In a servo's gearbox, a fixed pin carries a turning gear. This piece supports the pin's upper end in the aluminium cover and limits the gear's lift. Heights are in mm above the gear's top face.

- Cover: an anodised blind bore, 3.5 across, from 0.3 to 1.5.
- Pin: 2 across (h5), hardened to 60 HRC, with its end at 1.4 and a 0.1 chamfer.
- The gear, of hardened steel, needs 0.1 of end float and may turn against this piece. The sizes along the pin add up to 0.1 either way; a shim at the pin's foot, picked from 0.1 to 0.3 thick, makes up for that.
- The cover, with this piece in it, is lowered over the pin and lifted off by hand.
- Side load from the pin: 265 N at stall, about 77 N lasting, reversing.
- Greased; 1,500 a year.

A hard pin rocks here under a reversing load, and a steel gear rubs on the lower face. Neither should run on the soft cover, so I put brass between them, turned from C360 bar.

The bush is 1.4 mm high: it starts 0.1 mm above the gear, which is the float that the shim is picked to leave, and ends at the bottom of its seat. It therefore stands 0.2 mm proud of the cover, and the gear can touch only brass. After the chamfers, 1.1 mm of pin bears in it: 265 / (2 x 1.1) = 120 MPa.

Outside it is 3.52 mm, a 0.02 mm press in the 3.5 mm bore. Pressing closes the hole, so that is reamed to 2.03 mm and still slides over the pin. A 0.15 mm chamfer leads the bush into the cover, and one of 0.1 mm leads the pin into the bush.

The model, in CadQuery:

```python
"""Middle bush. Its lower face is at z = 0, which is 0.1 mm above the gear's top face."""

import cadquery as cq

pin_d = 2
pin_bush_d = 3.5
thin_bore_play = 0.03
bush_h = 1.4
bush_press = 0.02
bush_chamfer = 0.15
ring_chamfer = 0.1

bush = (
    cq.Workplane("XY")
    .circle((pin_bush_d + bush_press) / 2)
    .extrude(bush_h)
    .faces(">Z")
    .edges()
    .chamfer(bush_chamfer)
    .faces(">Z")
    .workplane(origin=(0, 0, bush_h))
    .hole(pin_d + thin_bore_play)
    .faces("<Z")
    .edges(cq.selectors.RadiusNthSelector(0))
    .chamfer(ring_chamfer)
)

result = bush
```
